This block closes the front of a pipe crawler's hull and carries its camera head. Measure forward from the seam, and heights from axle level.

Hull: 60 wide, heights -28 to 43, bevels 9.5 above and 2.5 below; a 25° belly ramp crosses the seam at -18. Opening: 46 wide, heights -14 to 36.5, corners R8.5, 4.3 deep. M3 threads (across/height): ±11.5/39.5, ±27/27.5, ±27/8, ±25/-10.

Head, at height 7: flange 16.8 across seating at 20.5; behind it a 14 mm spigot 6.7 long, then an 11.2 mm square ending 10.6 back. An M18 × 1 nut, threaded from 23 to 28.7, has its shoulder at 30.7. The head's socket seats inside at 9.5, on two M3 at ±12.5.

Also three lamps (8.4 mm lens, 6 mm stack, 8 × 1 O-ring) and a guard on two M4 at ±24/17.5. Sewage, 10 m deep. 200 a year.

The head's coupling sets the depth. Its flange seats at 20.5 mm and the socket at 9.5, so I leave solid metal from 9.5 to the front face at 30. That face stays 0.7 mm behind the nut's shoulder, so the nut clamps the flange and not the block. A 14 mm bore seals the spigot, and an 11.2 mm square broken through behind it takes the twist.

I mill it from 304 bar, since bores, threads and sealing faces need cutting anyway. The belly ramp continues to the front, where it leaves about 2 mm under the M18 thread.

A 4 mm spigot with an O-ring groove enters the hull. The eight screws lie in open round-bottomed grooves 6.5 mm wide, with 4 mm of metal under each head, so a straight key reaches them from the front.

The lamps sit 27 mm from the head's axis, at the top and 42° to each side. Their bores are 8 mm deep and flare to 12 mm for the beam.

The model, in CadQuery:

```python
"""Nose block.

x runs forward from the middle axles, so the seam lies at x = 100; y runs to the left, and z up from axle level.
"""

import math
import cadquery as cq

PITCH = {1.6: 0.35, 2: 0.4, 2.5: 0.45, 3: 0.5, 4: 0.7, 5: 0.8, 6: 1}  # ISO metric coarse
CLEAR = {1.6: 1.8, 2: 2.4, 2.5: 2.9, 3: 3.4, 4: 4.5, 5: 5.5}  # ISO 273 clearance holes
FINE = 1  # pitch of the fine threads
GROOVE_W = 2
GROOVE_DEEP = 1.15
FIT = 0.04  # off each side of the spigot
BODY_FRONT = 100
BODY_HALF, BODY_TOP = 30, 43
BEVEL = 9.5
RAMP_Z, RAMP_ANGLE = -18, 25  # the ramp under the nose, where it crosses the seam
NOSE_SEAT = (46, -14, 36.5, 8.5)
LEAD_IN = 0.3  # at the mouth of an O-ring's bore
NOSE_FRONT, NOSE_BEVEL, NOSE_SPIGOT = 130, 3.5, 4
END_FLANGE, FLUTE_W = 4, 6.5  # metal under the screw heads, and the grooves in which they lie
FLUTE_TOP_Z, FLUTE_SIDE_Y, FLUTE_SIDE_Z = 39.5, 27, 27.5
NOSE_FLUTES = [(s * y, z, 90 - s * turn) for s in (-1, 1) for y, z, turn in ((11.5, FLUTE_TOP_Z, 0), (FLUTE_SIDE_Y, FLUTE_SIDE_Z, 90), (FLUTE_SIDE_Y, 8, 90))]  # y, z, and the way it is open
NOSE_FLUTES += [(s * 25, -10, -90) for s in (-1, 1)]  # under the ramp
NOSE_SCREWS = [(y, z) for y, z, _ in NOSE_FLUTES]
END_THREAD = 4.8
NOSE_ROOM, NOSE_FLOOR = (39, -8, 33.5, 5.5), 109.5
HEAD_Z = 7
LAMP_ARC, LAMP_ANGLE, LAMP_MOUTH, LAMP_D, LAMP_DEEP = 27, 42, 12, 8.5, 8
LAMP_WAY_D, LAMP_WAY_OFF = 3.3, 2.5  # hole for the leads
LAMP_GROOVE_D, LAMP_GROOVE_W, LAMP_GROOVE_DEPTH = 9.9, 1.4, 3  # for an O-ring round each lens
NOSE_LAMPS = [(LAMP_ARC * math.sin(math.radians(a)), HEAD_Z + LAMP_ARC * math.cos(math.radians(a)), -a) for a in (-LAMP_ANGLE, 0, LAMP_ANGLE)]  # y, z, turn
SPIGOT_D = 14
SEAL_BORE_L, ROUND_BORE_L, SOCKET_L, SQUARE, SQUARE_R = 7, 7.6, 11, 11.2, 2.8
GUARD_SCREW = (24, 17.5)
GUARD_THREAD = 6.4
NECK_FLANGE_X = 120.5
COUPLING_THREAD = 18
SOCKET_THREAD_L = 7.5
SOCKET_SCREW_Y = 12.5


def sin(angle):
    return math.sin(math.radians(angle))


def cos(angle):
    return math.cos(math.radians(angle))


def tan(angle):
    return math.tan(math.radians(angle))


def on_end(block, x, spots, way=1):
    """Places on an end face of the block at x that looks forward (1) or back (-1)."""
    face = cq.Workplane(cq.Plane(origin=(x, 0, 0), xDir=(0, way, 0), normal=(way, 0, 0)))
    return block.copyWorkplane(face).pushPoints([(way * y, z) for y, z, *_ in spots])


def room(x, sizes, length, inset=0):
    """A rounded block (wide, bottom, top, corner) that runs from x along the crawler."""
    wide, bottom, top, corner = sizes
    return (
        cq.Workplane("YZ", origin=(x, 0, (bottom + top) / 2))
        .rect(wide - 2 * inset, top - bottom - 2 * inset)
        .extrude(length)
        .edges("|X")
        .fillet(corner - inset)
    )


def point_of(d):
    return d / 2 / tan(59)


def core_depth(d, depth):
    """How deep the core hole under a blind thread is drilled."""
    return round(depth + 1.6 * PITCH[d], 1)


def tapped(block, x, spots, d, depth, way=1):
    """Blind threads over their core holes, which end in the drill's point."""
    core, deep = d - PITCH[d], core_depth(d, depth)
    drill = (
        cq.Workplane("XZ")
        .polyline([(0, 0), (core / 2, 0), (core / 2, -deep), (0, -deep - point_of(core))])
        .close()
        .revolve(360, (0, 0, 0), (0, 1, 0))
        .val()
    )
    block = on_end(block, x, spots, way).cutEach(lambda loc: drill.moved(loc), True)
    return on_end(block, x, spots, way).hole(d, depth)


def lamp_way(lamp):
    """Where a lamp's leads go through to the room behind it."""
    y, z, turn = lamp
    return y + LAMP_WAY_OFF * sin(turn), z - LAMP_WAY_OFF * cos(turn)


SIDES = (-1, 1)  # right, left

# the hull's outer section continued, over the ramp
nose = (
    cq.Workplane("XZ")
    .polyline([
        (BODY_FRONT, RAMP_Z),
        (NOSE_FRONT, RAMP_Z + (NOSE_FRONT - BODY_FRONT) * tan(RAMP_ANGLE)),
        (NOSE_FRONT, BODY_TOP),
        (BODY_FRONT, BODY_TOP),
    ])
    .close()
    .extrude(BODY_HALF, both=True)
    .edges("|X and >Z")
    .chamfer(BEVEL)
    .faces(">X")
    .edges("not <Z")
    .chamfer(NOSE_BEVEL)
)

# the spigot with its O-ring groove
spigot = room(BODY_FRONT, NOSE_SEAT, -NOSE_SPIGOT, FIT).faces("<X").edges().chamfer(0.3)
groove = BODY_FRONT - (NOSE_SPIGOT + GROOVE_W) / 2
ring = room(groove, NOSE_SEAT, GROOVE_W).cut(room(groove, NOSE_SEAT, GROOVE_W, GROOVE_DEEP))
nose = nose.union(spigot.cut(ring))
nose = nose.cut(room(NOSE_FLOOR, NOSE_ROOM, BODY_FRONT - NOSE_SPIGOT - NOSE_FLOOR))

# round-bottomed grooves in which the screws lie
for y, z, way in NOSE_FLUTES:
    middle = (BODY_FRONT + END_FLANGE, y + FLUTE_W / 2 * cos(way), z + FLUTE_W / 2 * sin(way))
    nose = nose.cut(cq.Workplane("YZ", origin=middle).slot2D(2 * FLUTE_W, FLUTE_W, way).extrude(NOSE_FRONT - BODY_FRONT))
nose = on_end(nose, BODY_FRONT, NOSE_SCREWS, -1).hole(CLEAR[3], END_FLANGE)

# lamp seats
nose = on_end(nose, NOSE_FRONT, NOSE_LAMPS).cskHole(LAMP_D, LAMP_MOUTH, 90, LAMP_DEEP)
nose = on_end(nose, NOSE_FRONT - LAMP_GROOVE_DEPTH, NOSE_LAMPS).hole(LAMP_GROOVE_D, LAMP_GROOVE_W)
nose = on_end(nose, NOSE_FRONT, map(lamp_way, NOSE_LAMPS)).hole(LAMP_WAY_D, NOSE_FRONT - NOSE_FLOOR)

# the coupling's thread, bores and square
head = [(0, HEAD_Z)]
nose = on_end(nose, NOSE_FRONT, head).hole(COUPLING_THREAD - FINE, NOSE_FRONT - NECK_FLANGE_X)
nose = on_end(nose, NOSE_FRONT, head).hole(COUPLING_THREAD, SOCKET_THREAD_L)
nose = on_end(nose, NECK_FLANGE_X, head).cskHole(SPIGOT_D, SPIGOT_D + 2 * LEAD_IN, 90, SEAL_BORE_L)
nose = on_end(nose, NECK_FLANGE_X, head).hole(SPIGOT_D - 0.3, ROUND_BORE_L)
nose = nose.cut(
    cq.Workplane("YZ", origin=(NECK_FLANGE_X, 0, HEAD_Z))
    .rect(SQUARE, SQUARE)
    .extrude(-SOCKET_L)
    .edges("|X")
    .fillet(SQUARE_R)
)

nose = tapped(nose, NOSE_FRONT, [(s * GUARD_SCREW[0], GUARD_SCREW[1]) for s in SIDES], 4, GUARD_THREAD)
nose = tapped(nose, NOSE_FLOOR, [(s * SOCKET_SCREW_Y, HEAD_Z) for s in SIDES], 3, END_THREAD, -1)

result = nose
```
